The back, roof and floor of a robot's junction box are folded from one 3 mm sheet, open at both ends. This part closes an end.

- Opening: 260 mm high; corners bent to 3 mm inside radius; from 3 mm (the back's inner face) to 173 mm out from the base, where two lips begin. The lips are 3 mm thick, and 206 mm remain free between them.
- The outer face must lie 170 mm from the box's middle, flush with the folded sheet.
- A front panel is pressed on at 176 mm out. Its gasket covers the strip from 157 to 167 mm from the middle.
- The panel's side is screwed to this part by four M5: 108 mm above and below mid-height, at 30 and 140 mm out. There is no access for nuts. The panel's side covers this part's outer face and its seams, with only 0.2 mm between.
- Coolant-tight for good; never removed.
- 3,000 a year.

The gasket settles the thickness. It ends 167 mm from the middle, and the outer face is at 170, so the edge of a 3 mm sheet would miss it. At 6 mm the edge starts at 164 and gives the gasket about 3 mm to lie on. That is narrow, but it closes the frame. The same 6 mm also hold seven turns of M5 thread, so the screws need no nuts.

It is a flat blank of S235, laser-cut with no bends, and welded in all round, which seals its edges for good. The outline fills the opening: 260 mm high with 3 mm corner radii that follow the bends, so the weld has no gaps to bridge. At the front a tongue 206 mm wide fills the space between the lips and comes out flush with them at 176 mm. The weld is ground flush on the outer face, where the panel's side leaves it only 0.2 mm, and at the front, where the gasket crosses the seams beside the tongue. So it must be fused into the joint, not laid on top, or grinding would open it.

The blank is symmetrical about mid-height, so one part fits either end of the box. The threads are tapped after welding. They go right through into the box, so the weld alone doesn't keep coolant out: the screws go in with threadlocker, which fills the threads, and get it afresh each time the panel has been off.

The part in build123d (millimetres):

```python
"""Box side, lying flat: x runs along its height from mid-height, y out from the base, and z outward from its inner face, which lies 164 mm from the box's middle."""

import math
from collections import namedtuple
from build123d import *

X = Vector(1, 0, 0)
Y = Vector(0, 1, 0)
HERE = Location()
CUT = Mode.SUBTRACT


def facing(origin, normal, x_dir=X):
    return Plane(origin, x_dir, normal).location


def corners(x, y):
    return [(x, y), (-x, y), (-x, -y), (x, -y)]


PITCH = {3: 0.5, 4: 0.7, 5: 0.8, 6: 1, 8: 1.25, 10: 1.5, 12: 1.75, 16: 2, 20: 2.5}
CLEAR = {3: 3.4, 4: 4.5, 5: 5.5, 6: 6.6, 8: 9, 10: 11, 12: 13.5, 16: 17.5}
HEAD = {3: (5.5, 2.5), 4: (7, 3), 5: (8.5, 4), 6: (10, 5), 8: (13, 6), 10: (16, 8), 12: (18, 10), 16: (24, 14)}
CLINCH = {4: (5.4, 7.9), 5: (6.4, 8.7)}  # self-clinching nuts: hole, body
Holes = namedtuple("Holes", "at spots d depth pitch through pointed", defaults=[0, True, False])
Sheet = namedtuple("Sheet", "thickness outline flaps windows", defaults=[(), ()])


class Bolting(namedtuple("Bolting", "at spots size length grip")):
    """A set of screws. Their heads bear on the plane `at`, and they pass `grip` of metal before their thread, which gets threadlocker."""

    def seen(self, frame):
        return self._replace(at=frame * self.at)

    def places(self, frame):
        return [frame * self.at * Pos(x, y) for x, y in self.spots]

    def clear(self, skip=0, depth=None):
        return Holes(self.at * Pos(0, 0, -skip), self.spots, CLEAR[self.size], depth or self.grip - skip)

    def sunk(self, depth):
        return Holes(self.at * Pos(0, 0, depth), self.spots, HEAD[self.size][0] + 2, depth, through=False)

    def clinched(self, sheet):
        return Holes(self.at * Pos(0, 0, -self.grip), self.spots, CLINCH[self.size][0], sheet)

    def tapped(self, wall=None):
        pitch = PITCH[self.size]
        return Holes(self.at * Pos(0, 0, -self.grip), self.spots, self.size, wall or self.length - self.grip + 2 * pitch, pitch, bool(wall))


BOX_SHEET = 3
BOX_LOW = 18
BOX_HIGH = 272
BOX_DEPTH = 176
BOX_SIDE_THICK = 6
BOX_MIDDLE = (BOX_LOW + BOX_HIGH) / 2
SIDE_SCREWS = Bolting(Pos(0, 0, BOX_SIDE_THICK + 0.2 + BOX_SHEET), [(x, 85 + y) for x, y in corners(108, 55)], 5, 12, 0.2 + BOX_SHEET)
CLAMP_SCREWS = Bolting(Pos(0, 0, 6), [(-27, 0), (27, 0)], 6, 12, 6)


def rim(circles, grow=0):
    """Tangent points of a line drawn anticlockwise round circles (x, y, r); a negative r is an inside corner. Gives (in, middle, out) for each."""
    circles = [(Vector(x, y), r + grow) for x, y, r in circles]
    normals = []
    for (a, ra), (b, rb) in zip(circles, circles[1:] + circles[:1]):
        normals.append(math.atan2((b - a).Y, (b - a).X) - math.acos((ra - rb) / (b - a).length))
    points = []
    for (centre, r), before, after in zip(circles, normals[-1:] + normals, normals):
        sweep_angle = (after - before) % math.tau - (math.tau if r < 0 else 0)
        points.append([centre + Vector(math.cos(t), math.sin(t)) * r for t in (before, before + sweep_angle / 2, after)])
    return points


def outline(circles, grow=0):
    """A sketch of straight sides and round corners."""
    points = rim(circles, grow)
    edges = []
    for (a, middle, b), (following, _, _) in zip(points, points[1:] + points[:1]):
        edges += [Edge.make_three_point_arc(a, middle, b)] if (a - middle).length > 1e-4 else []
        edges += [Edge.make_line(b, following)] if (b - following).length > 1e-4 else []
    return Face(Wire(edges))


def prism(circles, z0, z1, at=HERE, mode=Mode.ADD, grow=0):
    return extrude(at * Pos(0, 0, z0) * outline(circles, grow), z1 - z0, Plane(at).z_dir, mode=mode)


def drill(*groups):
    """Plain and tapped holes. A blind thread ends in its core hole and the drill's point."""
    cutters = []
    for h in groups:
        r, core, deep = h.d / 2, (h.d - h.pitch) / 2, h.depth + 2 * h.pitch
        tip = [(core, -h.depth), (core, -deep), (0, -deep - core * math.tan(math.radians(20)))] if h.pitch and not h.through else [(0, -h.depth - 0.3 * h.d * h.pointed)]
        cutter = Solid.revolve(Face(Wire.make_polygon([(x, 0, z) for x, z in [(0, 0), (r, 0), (r, -h.depth), *tip]])), 360, Axis.Z)
        cutters += [h.at * Pos(x, y) * cutter for x, y in h.spots]
    add(cutters, mode=CUT)


def bend_radius(thickness):
    return thickness * (1 if thickness < 6 else 1.5)


def flap_edge(flap):
    """The frame on a flap's bend line: x along it, y out of the sheet."""
    (x0, y0), (x1, y1) = flap.start, flap.end
    return Pos(x0, y0) * Rot(0, 0, math.degrees(math.atan2(y1 - y0, x1 - x0)))


def flap_frame(flap, thickness):
    """Where a flap lies once it is bent square."""
    centre = thickness + bend_radius(thickness) if flap.way > 0 else -bend_radius(thickness)
    return flap_edge(flap) * Pos(0, 0, centre) * Rot(90 * flap.way, 0, 0) * Pos(0, 0, -centre)


def fold(face, thickness=None, at=HERE):
    """A sheet with its windows, bends and flaps."""
    t = thickness or face.thickness
    prism(face.outline, 0, t, at)
    for window in face.windows:
        prism(window, 0, t, at, CUT)
    for flap in face.flaps:
        edge, length = at * flap_edge(flap), math.dist(flap.start, flap.end)
        centre = t + bend_radius(t) if flap.way > 0 else -bend_radius(t)
        strip = Face(Wire.make_polygon([(0, 0, 0), (length, 0, 0), (length, 0, t), (0, 0, t)]))
        revolve(edge * strip, Axis(edge * facing((0, 0, centre), X * flap.way, Y)), 90)
        fold(flap, t, at * flap_frame(flap, t))


LIP_WIDE = 24
BOX_REACH = BOX_HIGH - BOX_MIDDLE
SIDE_EDGE = [(BOX_REACH, 2 * BOX_SHEET, BOX_SHEET), (BOX_REACH, BOX_DEPTH - 2 * BOX_SHEET, BOX_SHEET), (BOX_REACH - LIP_WIDE, BOX_DEPTH - BOX_SHEET, 0), (BOX_REACH - LIP_WIDE, BOX_DEPTH, 0)]
BOX_SIDE = Sheet(BOX_SIDE_THICK, SIDE_EDGE + [(-x, y, r) for x, y, r in SIDE_EDGE[::-1]])


def clamp_holes(sheet, *clamps):
    return [CLAMP_SCREWS.seen(at).tapped(sheet.thickness) for at in clamps]


sheet = BOX_SIDE
plain = [SIDE_SCREWS.tapped(BOX_SIDE_THICK)]
clamps = []

with BuildPart() as part:
    fold(sheet)
    drill(*plain, *clamp_holes(sheet, *clamps))

result = part.part
```
